A small coolant tap rides above the blade guide of a band saw, and needs a bracket. The guide offers one M5 thread in an upright side face, 12 mm wide, that ends 20 mm above the thread. The tap's axis runs parallel to the face, 71 mm above the thread and 12 mm inward of the face, over the guide. Its G1/8 stem, 9.73 mm in diameter, passes through the bracket; the tap's 15 mm hexagon bears 6 mm behind the thread's centre, and a screwed-on elbow clamps from the other side. Fingers push the tap's lever, 15 mm above its axis, with 10 N in any direction. Coolant wets everything. Quantity: 1,200 a year.

Face and tap stand at right angles, so an angle of 2 mm DC01 joins them with a single bend. It is zinc plated against the coolant.

A tab with a 5.5 mm hole lies on the guide's side. Above the guide the sheet turns inward and carries a 10 mm hole for the stem, with metal enough round it for the hexagon to bear on. Tap and elbow clamp the sheet between them, so they need no other fixing.

A small notch separates the tab from the bend. It lets the bend form cleanly, but it leaves a neck only 10 mm wide just above the guide, and this is the weakest place. Ten newtons at the lever act 64 mm above it: 640 / (10 x 4 / 6) = 96 MPa. That leaves some margin for the twist that the lever's length adds, though a hard pull on the hose could bend it.

CAD program (build123d, mm):

```python
"""Tap bracket.

z points up. The guide's side face is y = 20, and its thread lies there at x = -21, z = 37; inward is -y, and behind is -x.
"""

from math import atan2, cos, degrees, dist, pi, radians, sin
from build123d import *

TAP_Y = 10
TAP_Z = 108
BRACKET_T = 2
X = (1, 0, 0)
Y = (0, 1, 0)
Z = (0, 0, 1)
CUT = Mode.SUBTRACT
HERE = Location()


def point(frame, *p):
    return list((frame * Pos(*p)).position)


def way(frame, v):
    return list(Vector(point(frame, *v)) - frame.position)


def polar(r, angle, centre=(0, 0)):
    return centre[0] + r * cos(radians(angle)), centre[1] + r * sin(radians(angle))


def several(items):
    return items if isinstance(items, list) else [items]


def across(axis, at):
    return {X: Plane.YZ.offset(at), Y: Plane.XZ.offset(-at), Z: Plane.XY.offset(at)}[axis].location


def rounded(a, b, c):
    """Start, middle and end of the arc at corner b of the path a, b, c; a sharp corner gives one point."""
    turn = shifted(a, b, c, 0)[1]
    if not any(b[2:]) or abs(turn) < 1e-6:
        return [b[:2]]
    radius = b[2] if turn > 0 else -b[2]
    centre, heading = shifted(a, b, c, radius)[0], atan2(b[1] - a[1], b[0] - a[0])
    return [polar(radius, degrees(heading + turn * k / 2) - 90, centre) for k in range(3)]


def outline(corners):
    """A sketch through corners (a, b) or (a, b, radius)."""
    bends = [rounded(*three) for three in zip(corners[-1:] + corners, corners, corners[1:] + corners)]
    with BuildSketch() as sketch:
        with BuildLine():
            arcs = [ThreePointArc(*bend, mode=Mode.PRIVATE) for bend in bends if len(bend) > 1]
            lines = [Line(a[-1], b[0], mode=Mode.PRIVATE) for a, b in zip(bends, bends[1:] + bends) if dist(a[-1], b[0]) > 1e-6]
        make_face([edge for curve in lines + arcs for edge in curve.edges()])
    return sketch.sketch


def shifted(a, b, c, by):
    """Corner b of the path a, b, c, moved so that both legs lie further left."""
    first, second = atan2(b[1] - a[1], b[0] - a[0]), atan2(c[1] - b[1], c[0] - b[0])
    first, second = (second if a == b else first), (first if b == c else second)
    turn = (second - first + pi) % (2 * pi) - pi
    return polar(by / cos(turn / 2), degrees(first + turn / 2) + 90, b), turn


def folded(path, t):
    """The section of sheet t thick about its middle line, bent at an inside radius of t."""
    sides = [], []
    for a, b, c in zip(path[:1] + path, path, path[1:] + path[-1:]):
        for side, sign in zip(sides, (1, -1)):
            corner, turn = shifted(a, b, c, sign * t / 2)
            side.append((*corner, 0 if abs(turn) < 1e-6 else t if turn * sign > 0 else 2 * t))
    return sides[1] + sides[0][::-1]


def prism(axis, corners, lo, hi, mode=Mode.ADD, at=HERE):
    extrude(at * across(axis, lo) * outline(corners), hi - lo, dir=way(at, axis), mode=mode)


def boss(axis, centres, d, lo, hi, mode=Mode.ADD, at=HERE):
    with Locations(*[at * across(axis, (lo + hi) / 2) * Pos(*c) for c in several(centres)]):
        Cylinder(d / 2, hi - lo, mode=mode)


def hole(axis, centres, d, lo, hi, at=HERE):
    boss(axis, centres, d, lo, hi, CUT, at)


SEAT_HALF = 20
BRACKET_HOLE = (-21, 37)
BRACKET_Y = (SEAT_HALF, SEAT_HALF + BRACKET_T)

middle = sum(BRACKET_Y) / 2
with BuildPart() as part:
    prism(Z, folded([(-13, middle), (-26, middle), (-26, -3)], BRACKET_T), 60, TAP_Z + 14)
    prism(Y, [(-27, 30, 2), (-13, 30, 2), (-13, 60), (-23, 60), (-23, 58), (-27, 58)], *BRACKET_Y)
    hole(Y, BRACKET_HOLE, 5.5, *BRACKET_Y)
    hole(X, (TAP_Y - 2, TAP_Z), 10, -28, -24)

result = part.part
```
